This plate carries spindle and motor of a benchtop spin coater, 60 a year. Origin: spindle axis, x toward the motor.

- Spindle housing: 65.96 mm barrel from above, 98 mm flange, four M6 screws on an 84 mm circle.
- Motor: 80 mm square, upright through the plate at x = 200. It slides 10 mm in and 4 mm out for the belt. Its carrier hangs below on four M6 screws, ±35 and ±55 mm from its axis.
- Two seal pillars, from below at x = 95, y = ±58: 12.03 mm shanks, 8 mm long, with M6 screws through them. They must be true to the spindle.
- Supports: 12 mm bars on edge, centred at y = ±94, x = -264 and x = 284.
- On top: three cable ducts, 40 × 140 mm, at x = -140, -95 and 126, plus cable ties and two cable brackets.
- Loads: 226 N belt pull; 25 N rotating at 100 Hz, which must not excite it.
- The bench carries only 75 kg.

Stiffness comes first, because the rotor shakes the plate at 100 Hz. Bending stiffness grows with the cube of thickness, so I take 20 mm, which is eight times as stiff as 10 mm. In 6061 the plate of 560 × 200 mm weighs about 2.0 dm³ × 2.7 = 5.4 kg. Steel would bring nearly 16 kg.

Its edges lie on the bars all round, held by twelve M6 screws, so plate and bars act as a box.

The 66 mm bore centres the spindle housing, whose four screws thread into the plate. The pillars' 12 mm seats are bored from below, measured from that bore, since they set the seal's position. They are 9 mm deep, so the 8 mm shanks go home.

The motor's opening is 100 × 86 mm: the motor, 14 mm of travel and 3 mm of room on every side. Four slots give its carrier the same travel.

Everything else is milled from above. Blind M4 threads on top hold the cable parts. The plate is anodised.

The model, in build123d:

```python
"""Drive plate. The finished solid has its origin on the spindle's axis, at the plate's underside.

The pieces are first placed from the cabinet's middle and the bench's top; there the spindle's axis stands at CX, CY."""

import math
from build123d import *

FOOT_H, FOOT_NUT_H = 15, 4
BASE_T = 4
BASE_Z = FOOT_H + FOOT_NUT_H
FLOOR_Z = BASE_Z + BASE_T
CX, CY = -10, -15  # axis of bowl, spindle and lid
HOUSING_D = 66
HOUSING_FLANGE_T = 10
HOUSING_BOLTS = 84
PLATE_Z, PLATE_T, PLATE_W, PLATE_L = 92, 20, 200, 560
PLATE_TOP_Z = PLATE_Z + PLATE_T
FRAME_T = 12
FRAME_H = PLATE_Z - FLOOR_Z
WEB_SCREW_XS = (-230, -70, 70, 230)
SILL_TOP_SCREWS = 176
LEAD_IN = 0.5
BELT_CENTRES = 200
SLACK = 10
TAKE_UP = 4
MOTOR_ROOM = 3
SEAL_CAP_Z = 44.5
SEAL_CAP_H = 8.5
SEAL_CAP_TOP_Z = SEAL_CAP_Z + SEAL_CAP_H
SPACER_X = 95
SPACER_Y = 58
SPIGOT_SEAT = 12
SHANK_SEAT_L = 9
BRACKET_T = 5
DRIVE_Y = -215
DUCT_WALL = 1.5
DUCT_L = 140
DUCT_XS = (-150, -105, 116)
DUCT_THREAD_L = 8
G8, G4 = (9.73, 0.907), (13.157, 1.337)  # G1/8 and G1/4, ISO 228: diameter and pitch
DUCT_TIE_OUT, PLATE_TIES = 15, {"bowl": (-200, 70, 0), "hose 1": (150, 70, 135), "hose 2": (256, 56, 90)}  # on the drive plate: beyond both ends of each duct; and at x, y, turn
CABLE_BRACKET_XS = (0, 90)
CABLE_BRACKET_HOLES = (105, 118)
PITCH = {3: 0.5, 4: 0.7, 5: 0.8, 6: 1, 8: 1.25, 10: 1.5}
TAP_DRILL = {3: 2.5, 4: 3.3, 5: 4.2, 6: 5, 8: 6.8, 10: 8.5, G8[0]: 8.8, G4[0]: 11.8}
CLEAR = {3: 3.4, 4: 4.5, 5: 5.5, 6: 6.6, 8: 9, 10: 11}
DRILL_POINT = 140
MOTOR_SQ = 80


def polar(radius, angle):
    return radius * math.cos(math.radians(angle)), radius * math.sin(math.radians(angle))


def on_axis(z):
    return Pos(CX, CY, z)


def round_axis(radius, angle, z):
    return on_axis(z) * Pos(*polar(radius, angle))


def corners(place, across, along):
    return [place * Pos(i * across / 2, j * along / 2, 0) for i in (-1, 1) for j in (-1, 1)]


def behind(places, depth):
    """The places on the far side of a wall, looking the other way."""
    return [place * Pos(0, 0, -depth) * FLIP for place in places]


def raised(places, height):
    return [place * Pos(0, 0, height) for place in places]


FLIP = Rot(180, 0, 0)
WEBS = [Pos(0, CY + side * (PLATE_W - FRAME_T) / 2, FLOOR_Z) for side in (-1, 1)]
SILLS = [Pos(side * (PLATE_L - FRAME_T) / 2, 0, FLOOR_Z) for side in (-1, 1)]
WEB_SEATS = [web * Pos(x, 0, 0) for web in WEBS for x in WEB_SCREW_XS]
PLATE_SCREWS = raised(WEB_SEATS + [sill * Pos(0, CY + side * SILL_TOP_SCREWS / 2, 0) for sill in SILLS for side in (-1, 1)], FRAME_H + PLATE_T)
HOUSING_SCREWS = [round_axis(HOUSING_BOLTS / 2, turn, PLATE_TOP_Z + HOUSING_FLANGE_T) for turn in range(45, 360, 90)]
MOTOR_X = CX + BELT_CENTRES
TENSION_WASHERS = corners(Pos(MOTOR_X, CY, PLATE_TOP_Z), 70, 110)
TENSION_SCREWS = raised(TENSION_WASHERS, 1.6)
SEAL_PILLARS = [on_axis(SEAL_CAP_TOP_Z) * Pos(SPACER_X, side * SPACER_Y, 0) for side in (-1, 1)]
SPACER_SCREWS = raised(SEAL_PILLARS, PLATE_TOP_Z - SEAL_CAP_TOP_Z)
DUCTS = [Pos(x, CY, PLATE_TOP_Z) for x in DUCT_XS]
DUCT_SCREWS = [duct * Pos(0, side * (DUCT_L / 2 - 20), DUCT_WALL) for duct in DUCTS for side in (-1, 1)]
PLATE_MOUNTS = {f"{name} {side}": duct * Pos(0, way * (DUCT_L / 2 + DUCT_TIE_OUT), 0) for name, duct in zip(("mains", "control", "gas"), DUCTS) for side, way in (("front", -1), ("rear", 1))}
PLATE_MOUNTS |= {name: Pos(x, y, PLATE_TOP_Z) * Rot(0, 0, -turn) for name, (x, y, turn) in PLATE_TIES.items()}
CABLE_BRACKETS = [Pos(x, DRIVE_Y + BRACKET_T / 2, PLATE_TOP_Z) * Rot(0, 0, 90) for x in CABLE_BRACKET_XS]
CABLE_BRACKET_SCREWS = [bracket * Pos(x, 0, BRACKET_T) for bracket in CABLE_BRACKETS for x in CABLE_BRACKET_HOLES]


def outline(points, plane=Plane.XY):
    """A closed outline through the points; a third number rounds that corner."""
    with BuildSketch(plane) as sketch:
        Polygon(*[point[:2] for point in points], align=None)
        for x, y, radius in [point for point in points if len(point) == 3]:
            fillet(sketch.vertices().sort_by_distance((x, y, 0))[0], radius)
    return sketch.sketch


def section(points, base=0):
    """Half the section of a round piece, as radius and height; the height `base` is the piece's origin."""
    return outline([(r, z - base, *corner) for r, z, *corner in points], Plane.XZ)


def cut_at(piece_at, places, profile, below=0):
    """Cuts a round hole of that half section under each place, out of the piece in hand, which stands at piece_at."""
    with BuildPart() as hole:
        revolve(section(profile), axis=Axis.Z)
    with Locations(*[piece_at.inverse() * place * Pos(0, 0, -below) for place in places]):
        add(hole.part, mode=Mode.SUBTRACT)


def point_of(drill):
    return drill / 2 / math.tan(math.radians(DRILL_POINT / 2))


def holes(piece_at, places, d, depth, below=0):
    """Through holes and counterbores."""
    cut_at(piece_at, places, [(0, 0), (d / 2, 0), (d / 2, -depth), (0, -depth)], below)


def tapped(piece_at, places, d, depth, below=0, deeper=None):
    """Blind threads, drilled three pitches deeper than they are tapped."""
    drill, floor = TAP_DRILL[d], depth + (deeper or 3 * PITCH[d])
    cut_at(piece_at, places, [(0, 0), (d / 2, 0), (d / 2, -depth), (drill / 2, -depth), (drill / 2, -floor), (0, -floor - point_of(drill))], below)


at, shift = on_axis(PLATE_Z), (TAKE_UP - SLACK) / 2
with BuildPart() as plate:
    with BuildSketch():
        with Locations((-CX, 0)):
            RectangleRounded(PLATE_L, PLATE_W, 10)
        Circle(HOUSING_D / 2, mode=Mode.SUBTRACT)
        with Locations((BELT_CENTRES + shift, 0)):
            RectangleRounded(MOTOR_SQ + SLACK + TAKE_UP + 2 * MOTOR_ROOM, MOTOR_SQ + 2 * MOTOR_ROOM, 8, mode=Mode.SUBTRACT)
        with Locations(*[(place.position.X - CX + shift, place.position.Y - CY) for place in TENSION_SCREWS]):
            SlotCenterToCenter(SLACK + TAKE_UP, CLEAR[6], mode=Mode.SUBTRACT)
    extrude(amount=PLATE_T)
    chamfer(plate.edges().group_by(Axis.Z)[-1].sort_by_distance((0, 0, PLATE_T))[0], LEAD_IN)
    holes(at, PLATE_SCREWS + SPACER_SCREWS, CLEAR[6], PLATE_T)
    holes(at, HOUSING_SCREWS, 6, PLATE_T, below=HOUSING_FLANGE_T)  # tapped through
    holes(at, behind(SPACER_SCREWS, PLATE_T), SPIGOT_SEAT, SHANK_SEAT_L)
    tapped(at, DUCT_SCREWS, 4, DUCT_THREAD_L, below=DUCT_WALL)
    tapped(at, PLATE_MOUNTS.values(), 4, DUCT_THREAD_L)
    tapped(at, CABLE_BRACKET_SCREWS, 4, DUCT_THREAD_L, below=BRACKET_T)

result = plate.part
```
